An ion pump's 0.8 kg element has a live anode between two earthed titanium plates, 100 mm long and 42 mm apart inside, which one of these parts above and one below tie together. From the element's middle, each takes two 4.6 mm insulator spigots, 27.7 mm to either side on the centreline, and four M3 x 5 plate screws, 40 mm to either side and 10.5 mm from the plates' edge; it must stay 2 mm inside that edge, and 5 mm from the 23 mm live cups around the insulators. The element slides into a pocket whose mouth lies at 52 mm, and M4 screws, driven from above with a straight key, hold it to lugs at 65 mm, 36 mm off the centreline on opposite sides above and below; it works in ultra-high vacuum, is baked at 400 °C, and 2,400 parts are needed a year.

Two plates at a fixed distance with insulators between them call for a channel, so I fold one from laser-cut 1.5 mm 304L. It is 42 mm wide outside, which sets the plates' spacing directly, and 100 mm long like them.

The flanges are 13 mm high. Their M3 threads lie 8.5 mm from the web's outer face, which puts that face 2 mm inside the plates' edges and keeps the holes clear of the bends. The flanges stay 8 mm from the live cups. Two 5 mm holes in the web take the spigots with 0.4 mm of play.

A tongue, 12 mm wide, runs out of the pocket and turns aside to a 5.5 mm hole for the M4 screw. The upper bracket is the same piece turned over, so its tongue points the other way. With straight tongues, the upper one would cover the lower screw, and no straight key could reach it.

CAD program (CadQuery, mm):

```python
"""Element bracket."""

from math import radians, cos
import cadquery as cq

M3 = 3
M4_CLEAR = 5.5
POCKET_H = 187
POCKET_T = 2.5
CELL_D = 16
COLUMN_PITCH = CELL_D * cos(radians(30))
SHEET_T, ELEMENT_PLAY, ELEMENT_L, ELEMENT_Y = 1.5, 1.5, 100, 147
SEAM_ROOM = 2  # the element runs on its cathodes' edges, with the brackets clear of the pocket's weld roots
CATHODE_H = POCKET_H - 2 * POCKET_T - ELEMENT_PLAY
ELEMENT_H = CATHODE_H - 2 * SEAM_ROOM
BRACKET_W, BRACKET_LEG, BRACKET_HOLE_Z = 42, 13, 8.5
CATHODE_PATTERN = (80, ELEMENT_H - 2 * BRACKET_HOLE_Z)
TONGUE_W = 12
RETAINER_X = 36
RETAINER_Y = 82
INSULATOR_PITCH = 4 * COLUMN_PITCH
SPIGOT_HOLE = 5


def channel(width, leg, length, t, r):
    """Sheet folded to a U along y, its web on z = 0."""
    inside = (
        cq.Workplane("XY", origin=(0, 0, t))
        .box(width - 2 * t, length, leg, centered=(True, True, False))
        .edges("|Y and <Z")
        .fillet(r)
    )
    return (
        cq.Workplane("XY")
        .box(width, length, leg, centered=(True, True, False))
        .edges("|Y and <Z")
        .fillet(r + t)
        .cut(inside)
    )


# the tongue turns aside, so that a key comes straight down on its screw
tongue = (
    cq.Workplane("XY")
    .center(0, -ELEMENT_L / 2)
    .slot2D(2 * (ELEMENT_Y - RETAINER_Y - ELEMENT_L / 2) + TONGUE_W, TONGUE_W, 90)
    .extrude(SHEET_T)
)
turn = (
    cq.Workplane("XY")
    .center(RETAINER_X / 2, RETAINER_Y - ELEMENT_Y)
    .slot2D(RETAINER_X + TONGUE_W, TONGUE_W)
    .extrude(SHEET_T)
)
screw_hole = (
    cq.Workplane("XY")
    .center(RETAINER_X, RETAINER_Y - ELEMENT_Y)
    .circle(M4_CLEAR / 2)
    .extrude(SHEET_T, both=True)
)
spigot_holes = (
    cq.Workplane("XY")
    .rarray(1, INSULATOR_PITCH, 1, 2)
    .circle(SPIGOT_HOLE / 2)
    .extrude(BRACKET_LEG, both=True)
)
cathode_holes = (
    cq.Workplane("YZ")
    .center(0, BRACKET_HOLE_Z)
    .rarray(CATHODE_PATTERN[0], 1, 2, 1)
    .circle(M3 / 2)
    .extrude(BRACKET_W, both=True)
)

result = (
    channel(BRACKET_W, BRACKET_LEG, ELEMENT_L, SHEET_T, SHEET_T)
    .union(tongue)
    .union(turn)
    .cut(screw_hole)
    .cut(spigot_holes)
    .cut(cathode_holes)
)
```
